Two ball bushings share one 19 mm bore in the guide block of an electric cylinder, and this part keeps them apart. Their facing ends are 3.3 mm from each other, and each steel shell offers a flat ring from 15.5 to 18.2 mm in diameter to bear on. A 10 mm guide rod slides through the middle and must not be touched. The bushings carry the side load themselves, so only the rod's friction pushes along the bore. It is greased and indoors. Each cylinder has two such places, which makes 6,000 a year.

Almost no force acts here, so a plain ring will do, turned and parted off from 6061 bar. It is 3.3 mm long to fill the gap.

The outside is 18.8 mm, which lets it drop into the 19 mm bore by hand. The 14 mm hole leaves 2 mm all round the rod. With 0.4 mm chamfers, the end faces run from 14.8 to 18 mm in diameter, so they press on the bushings' steel shells. Both ends are alike, and the fitter can't put it in the wrong way round.

The part in build123d (millimetres):

```python
"""Bushing spacer."""

from build123d import *

EDGE = 0.4
BLOCK_L = 67.5
BUSHING_L = 29
BUSHING_Y = 3.1
BUSHING_SPACER_L = BLOCK_L - 2 * (BUSHING_Y + BUSHING_L)
BUSHING_SPACER_OUT, BUSHING_SPACER_IN = [(18.8, BUSHING_SPACER_L)], [(14, BUSHING_SPACER_L)]


def stepped(rows, bore=False):
    """Corners (radius, z) of a row of diameters, with every open edge chamfered."""
    way, points, start = -1 if bore else 1, [], 0
    for k, (d, end, *edge) in enumerate(rows):
        edge = edge[0] if edge else EDGE
        first, last = (min(edge, max(way * (d - rows[n][0]) / 2, 0)) if 0 <= n < len(rows) else edge for n in (k - 1, k + 1))
        points += [(d / 2 - way * first, start), (d / 2, start + first), (d / 2, end - last), (d / 2 - way * last, end)]
        start = end
    return list(dict.fromkeys(points))


def outline(points, plane=Plane.XZ):
    with BuildSketch(plane) as sketch:
        with BuildLine():
            Polyline(*points, close=True)
        make_face()
    return sketch.sketch


def half_section(outside, inside):
    return outline(stepped(outside) + stepped(inside, bore=True)[::-1])


outside = BUSHING_SPACER_OUT
inside = BUSHING_SPACER_IN

with BuildPart() as piece:
    revolve(half_section(outside, inside), Axis.Z)

result = piece.part
```
